A micro servo's case is stacked from three black mouldings, and one side face should carry the type marking and hide the joints from dust. Sizes in mm, from the case's bottom (Z) and its output end (X).

1. The face is 20 long, runs from Z 0 to 17, and is flat but for a 1° bend at Z 12.5 and the case's upright corners, rounded to 0.8 at both ends.
2. Joints cross it at Z 4.2 and Z 11.6. Cover both.
3. A screw recess opens into the face at X 12.5 up to Z 1.0. Keep it free.
4. The case is 8.5 thick and drops into an 8.8 opening, so there is little room for anything on its side.
5. It must stay on when the servo is handled and pushed into the opening. Dry rooms.
6. 200,000 a year, applied by hand after testing.

Thickness is the tight limit: case and opening differ by 0.3 mm. A self-adhesive polyester film of 0.1 mm leaves nearly 0.2 mm to slide in. PET also resists tearing and finger grease better than paper.

The joints are 7.4 mm apart. A label 11.5 mm high and centred at Z 8.7 overlaps the lower one by 1.25 mm and the upper one by 2.85 mm, and it ends almost 2 mm above the screw recess.

Along the case a square of that height would be too short. Each joint crosses the whole 20 mm of the face, and the square would leave 8.5 mm of each joint open to dust. So the label is 17.4 mm long and centred at X 10. Only the rounded corners and 0.5 mm beside each stay bare, 1.3 mm at each end. That 0.5 mm is for placing by hand, as an end that runs onto a corner would lift. Unlike a square, the label doesn't fit on a quarter turn.

The corners have a 0.3 mm radius, because sharp ones lift first when the case slides into its opening. The outline is plain, so a steel-rule die cuts it from the roll.

The part in CadQuery (millimetres):

```python
"""Label, drawn lying flat and centred on the origin: x runs along the case, y up it (the brief's Z), and the adhesive face is at z = 0."""

import cadquery as cq

LABEL_L = 17.4  # along the joints: the flat between the case's rounded corners, less 0.5 at each end for placing by hand
LABEL_H = 11.5  # up the case, across both joints
LABEL_T = 0.1
LABEL_R = 0.3

result = (
    cq.Workplane("XY")
    .rect(LABEL_L, LABEL_H)
    .extrude(LABEL_T)
    .edges("|Z")
    .fillet(LABEL_R)
)
```
